- End stop for an air cylinder's piston, one at each end; 10,000 a year.
- Datum: floor of the well it sits in (z = 0). The well is 27 mm across and 3.5 mm deep, and widens to 28 mm in its lowest 1.1 mm.
- A flat piston face, 27 mm across, must come to rest at z = 5.
- At one end a fixed bush, 18 mm across, stands 3.5 mm up in the middle.
- It stops 0.4 J while air pushes on with 804 N. The force must stay below 3 kN, and the piston may go at most 1.1 mm further.
- Air arrives outside the ring at one end, inside it at the other, and must cross while the piston rests on it.
- It must stay put by itself, yet be replaceable by hand.
- Moulders offer two-part moulds only.

The stop has to give, but by little over 1 mm, so it is a stout ring in polyurethane of 95 Shore A: 25.5 mm outside, 18.6 mm inside, 5 mm high. The notched top still offers 205 mm².

At 0.9 mm of squeeze it absorbs 0.4 J plus 804 N x 0.9 mm, or 1.12 J. A straight-line spring would then peak at 2 x 1.12 / 0.0009 = 2.5 kN. This is an estimate to be tested, and a soft batch may use the whole 1.1 mm.

Rubber keeps its volume, so 0.75 mm is left to the well's wall for bulging. Four lugs at the base reach 13.9 mm radius and snap 0.4 mm behind the wall; a firm pull frees them. Four notches across the top, 2 x 0.8 mm, let air through under the resting piston.

Both walls have 0.6 degrees of draft away from the base, where the mould parts.

The part in FreeCAD (millimetres):

```python
"""Buffer. An end stop in polyurethane, 95 Shore A. z = 0 lies on the well's floor."""

import math
import FreeCAD as App
import Part
from FreeCAD import Vector

STROKE = 20
BODY_LENGTH = 65
CAP_LENGTH = 14
SPIGOT_LENGTH = 3
CAP_OVERALL = CAP_LENGTH + SPIGOT_LENGTH
WELL_DEPTH = 3.5
WELL_FLOOR = CAP_OVERALL - WELL_DEPTH
DISC_THICKNESS = 4
BUFFER_HEIGHT = (BODY_LENGTH - STROKE) / 2 - WELL_FLOOR - DISC_THICKNESS
BUFFER_D, BUFFER_BORE, BUFFER_DRAFT = 25.5, 18.6, 0.6
BUFFER_NOTCHES, NOTCH_WIDTH, NOTCH_DEPTH = 4, 2, 0.8  # air passes them to the whole piston face
BUFFER_LUGS, LUG_WIDTH, LUG_HEIGHT, LUG_R = 4, 2, 1, 13.9  # they snap 0.4 behind the well's wall


def tan(degrees):
    return math.tan(math.radians(degrees))


def polar(shape, count, start_angle=0):
    """Copies of a shape, evenly spaced about Z."""
    return [shape.rotated(Vector(0, 0, 0), Vector(0, 0, 1), start_angle + i * 360 / count) for i in range(count)]


inner, outer, draft = BUFFER_BORE / 2, BUFFER_D / 2, BUFFER_HEIGHT * tan(BUFFER_DRAFT)
buffer = Part.makeCone(outer, outer - draft, BUFFER_HEIGHT)
buffer = buffer.cut(Part.makeCone(inner, inner + draft, BUFFER_HEIGHT))

lug = Part.makeBox(outer - inner, LUG_WIDTH, LUG_HEIGHT, Vector((outer + inner) / 2, -LUG_WIDTH / 2, 0))
lug_limit = Part.makeCylinder(LUG_R, LUG_HEIGHT)
lugs = [box.common(lug_limit) for box in polar(lug, BUFFER_LUGS, start_angle=180 / BUFFER_LUGS)]
buffer = buffer.fuse(lugs).removeSplitter()

notch = Part.makeBox(
    inner, NOTCH_WIDTH, NOTCH_DEPTH, Vector(outer - inner / 2, -NOTCH_WIDTH / 2, BUFFER_HEIGHT - NOTCH_DEPTH)
)
buffer = buffer.cut(polar(notch, BUFFER_NOTCHES)).removeSplitter()

result = buffer
Part.show(result)
```
